Tank, packs and landing legs of a spraying drone hang from its frame through two lengthwise members, of which this is the left one. Along its centreline, y runs rearward and z up from the ground. The frame's lugs, 6 mm thick, have their undersides at z = 353 and take M6 × 14 screws from above at y = −72, −58, 74 and 88; a cable duct needs M4 threads in the same face at y = −27 and 43. Plates under the frame come within 13 mm of the centreline on both sides; their undersides are at z = 350 on the outer side and 352 on the inner. Legs of 32 mm tube enter along z = 327, from the front as far as y = −30 and from the rear as far as y = 155, with M5 cross bolts at y = −62 and 185. A battery tray lies against the inner side, 18.5 mm from the centreline, with M6 bolts at y = −66 and 82, z = 301, whose nuts are inside the tray. The tank's top is at z = 283. A hard landing brings 625 N and 130 N m from each leg.

Every section along this part needs the same things: a socket for the legs, a thick top for threads and a flat side for the tray. That makes it an extrusion, 6063-T6, sawn to 306 mm and drilled.

The bore is 32.4 mm, so a painted leg slides in, and it runs right through to serve both legs. Front and rear legs are held over 58 and 63 mm. Above the bore lie 9.8 mm of metal. The M6 screws reach 8 mm into it, so their tips stay clear of the legs.

Below the bore the section becomes a hollow box with 2.2 mm walls, standing on the tank's top and giving the tray its flat face. The tray bolts' heads sit inside this box, on the inner wall; 12 mm holes in the outer wall let them in. The top corners are bevelled to a face 20 mm wide, to pass between the frame's plates: at z = 350 the section is 24.3 mm wide, which leaves 0.9 mm to the outer plate.

The part in build123d (millimetres):

```python
"""Left rail."""

import math
from build123d import *

ARM_Z, FRAME_Y = 395, 8  # height of the arm axes; middle of the frame
PITCH = {3: 0.5, 4: 0.7, 5: 0.8, 6: 1, 8: 1.25}  # ISO 261
BEAM_LOW = -42
LUG_Y = (80, 66)
DUCT_SCREWS = 35
TRAY_BOLT_Y, TRAY_BOLT_Z = 74, 301
RAIL_W = 37
RAIL_Y = (-88, 218)
RAIL_WALL = 2.2
LEG_D = 32
LEG_TOP = 327
LEG_BOLTS = (-62, 185)
TANK_TOP = 283
CUT = Mode.SUBTRACT
SIDE = Plane.XZ
DOWN = (0, 0, -1)


def sin(degrees):
    return math.sin(math.radians(degrees))


def tan(degrees):
    return math.tan(math.radians(degrees))


def both_sides(points):
    return [*points, *((-p[0], *p[1:]) for p in reversed(points))]


def path(points, radii, closed=False):
    """Straights through the points, with a tangent arc at each corner."""
    points, corners = [Vector(p) for p in points], []
    for k, (p, r) in enumerate(zip(points, radii)):
        if not r or not closed and k in (0, len(points) - 1):
            corners.append([p])
            continue
        a, b = (points[k - 1] - p).normalized(), (points[(k + 1) % len(points)] - p).normalized()
        half = a.get_angle(b) / 2
        corners.append([p + a * (r / tan(half)), p + (a + b).normalized() * (r / sin(half) - r), p + b * (r / tan(half))] if half < 89.99 else [p])
    edges = []
    for k, corner in enumerate(corners):
        if len(corner) == 3:
            edges.append(Edge.make_three_point_arc(*corner))
        if (closed or k < len(corners) - 1) and (corner[-1] - (after := corners[(k + 1) % len(corners)][0])).length > 1e-5:
            edges.append(Edge.make_line(corner[-1], after))
    return Wire(edges)


def outline(points, r=0, inset=0, z=0, on=Plane.XY):
    """A sketch through (x, y) or (x, y, radius), with every side moved in by inset."""
    if sum(a[0] * b[1] - b[0] * a[1] for a, b in zip(points, [*points[1:], points[0]])) < 0:
        points = points[::-1]
    flat, moved, radii = [Vector(p[0], p[1], z) for p in points], [], []
    for k, p in enumerate(flat):
        a, b = (p - flat[k - 1]).normalized(), (flat[(k + 1) % len(flat)] - p).normalized()
        moved.append(on.from_local_coords(p + Vector(-a.Y - b.Y, a.X + b.X) * (inset / (1 + a.dot(b)))))
        radius = points[k][2] if len(points[k]) > 2 else r
        radii.append(radius and max(radius - math.copysign(1, a.cross(b).Z) * inset, 0.3))
    return Face(path(moved, radii, closed=True))


def turned(profile, on=Plane.XY):
    """A profile of (radius, height) or (radius, height, corner radius), revolved about the plane's normal."""
    return on * Solid.revolve(outline(profile, on=Plane.XZ), 360, Axis.Z)


def drilled(at, along, d, depth, **more):
    return dict(at=tuple(Vector(at)), along=tuple(Vector(along).normalized()), d=d, depth=depth, **more)


def tapped(at, along, size, depth):
    return drilled(at, along, round(size - PITCH[size], 1), depth + 3 * PITCH[size], tap=size, tap_depth=depth)


def drill(holes):
    """Cuts drilled, countersunk and tapped holes."""
    cutters = []
    for hole in holes:
        r, depth = hole["d"] / 2, hole["depth"]
        wide, deep = hole.get("tap", hole.get("ream", hole["d"])) / 2, hole.get("tap_depth")
        mouth = [(sink / 2, -2), (sink / 2, 0), (wide, sink / 2 - wide)] if (sink := hole.get("countersink")) else [(wide, -1)]
        shank = [(wide, deep), (r, deep), (r, depth)] if deep else [(wide, depth)]
        cutters.append(turned([(0, mouth[0][1]), *mouth, *shank, (0, depth + r / tan(59))], Plane(hole["at"], z_dir=hole["along"])))
    add(cutters, mode=CUT)


RAIL_TOP, RAIL_BORE = ARM_Z + BEAM_LOW, LEG_D + 0.4
RAIL = both_sides([(RAIL_W / 2, TANK_TOP, 2), (RAIL_W / 2, LEG_TOP + 14, 4), (10, RAIL_TOP, 2)])
RAIL_VOID = both_sides([(RAIL_W / 2 - RAIL_WALL, TANK_TOP + RAIL_WALL, 1), (RAIL_W / 2 - RAIL_WALL, LEG_TOP - 12, 1), (7, LEG_TOP - RAIL_BORE / 2 - RAIL_WALL, 10)])
RAIL_HOLES = [tapped((0, FRAME_Y + side * y, RAIL_TOP), DOWN, 6, 12) for side in (1, -1) for y in LUG_Y]
RAIL_HOLES += [tapped((0, FRAME_Y + y, RAIL_TOP), DOWN, 4, 11.5) for y in (DUCT_SCREWS, -DUCT_SCREWS)]
RAIL_HOLES += [drilled((RAIL_W / 2, y, LEG_TOP), (-1, 0, 0), 5.5, RAIL_W + 1) for y in LEG_BOLTS]


def rail_holes(side):
    """The tray bolts' heads pass the outer wall."""
    return RAIL_HOLES + [drilled((side * RAIL_W / 2, FRAME_Y + y, TRAY_BOLT_Z), (-side, 0, 0), *size) for y in (TRAY_BOLT_Y, -TRAY_BOLT_Y) for size in ((6.6, RAIL_W + 1), (12, 5))]


def rail_section():
    return outline(RAIL, on=SIDE) - outline(RAIL_VOID, on=SIDE) - SIDE * Pos(0, LEG_TOP) * Face(Wire.make_circle(RAIL_BORE / 2))


side = 1

with BuildPart() as p:
    extrude(Pos(0, RAIL_Y[0]) * rail_section(), RAIL_Y[1] - RAIL_Y[0], dir=(0, 1, 0))
    drill(rail_holes(side))

result = p.part
```
